Eight rollers guide a film carriage up and down two painted square steel rails. They must run quietly without grease on the rails, and also keep the carriage centred sideways.

Measured along the axis, from the bearing face nearest the trolley, positive away from it:

- Bearing: 6201, 12 × 32 × 10 mm, from 0 to 10. Its inner ring is clamped by a screw with an 18 mm shim on the outer side.
- Rail: 30 mm wide, from −6 to +24, its corners rounded by 4 mm.
- Trolley's cheek: at −14. Mast wall: at +24.
- The axis is 25.4 mm from the rail's running face, with 0.4 mm of play wanted.
- Sideways play: 1 to 1.5 mm.
- The roller on the other side of the rail has its axis 80.8 mm away.

Radial load is up to 500 N at 83 mm/s. The year's need is 1,600.

PA6 runs quietly on painted steel and needs no grease. The rollers are turned from bar, and the bearing seat and tread can be cut in line.

The tread is 50 mm across and touches about 17 mm of the rail's flat. At 500 N the peak contact pressure is near 30 MPa with a modulus of 2,000 MPa, which PA6 stands when rolling slowly.

A flange 68 mm across and 4 mm thick runs beside the rail with 1.2 mm of play and centres the carriage. It clears the trolley's cheek by 2.8 mm, and the opposite roller's flange too.

The bearing is pressed into a 31.92 mm bore from the flange side, up to a shoulder. Side force on the flange pushes the roller toward the trolley, and so presses that shoulder against the bearing. The shoulder's 26 mm opening lets the shim and screw through.

The part in build123d (millimetres):

```python
"""Guide roller."""

from build123d import *

MAST_X = 115
MAST_T = 3
MAST_IN = MAST_X - MAST_T
GUIDE = 30
ROLLER_D = 50
ROLLER_SEAT = 88
SIDE_PLAY = 1.2


def upright(sketch):
    face = sketch.face()
    return Sketch([face if face.normal_at().Z > 0 else -face])


def outline(*corners, r=0):
    """A polygon with its corners rounded by r."""
    with BuildSketch() as shape:
        Polygon(*corners, align=None)
        if r:
            fillet(shape.vertices(), r)
    return upright(shape.sketch)


def turned(*corners, place=Pos(), mode=Mode.ADD):
    """Revolves a profile of (radius, z) about the z axis of the place."""
    revolve(place * Plane.XZ.location * outline(*corners), Axis(place), mode=mode)


rim, flank = ROLLER_D / 2, MAST_IN - GUIDE - SIDE_PLAY - ROLLER_SEAT
with BuildPart() as roller:
    turned((16.5, flank - 4), (33, flank - 4), (34, flank - 3), (34, flank), (rim, flank), (rim, 15), (rim - 1, 16), (13, 16), (13, 10), (15.96, 10), (15.96, flank - 3.5))

result = roller.part
```
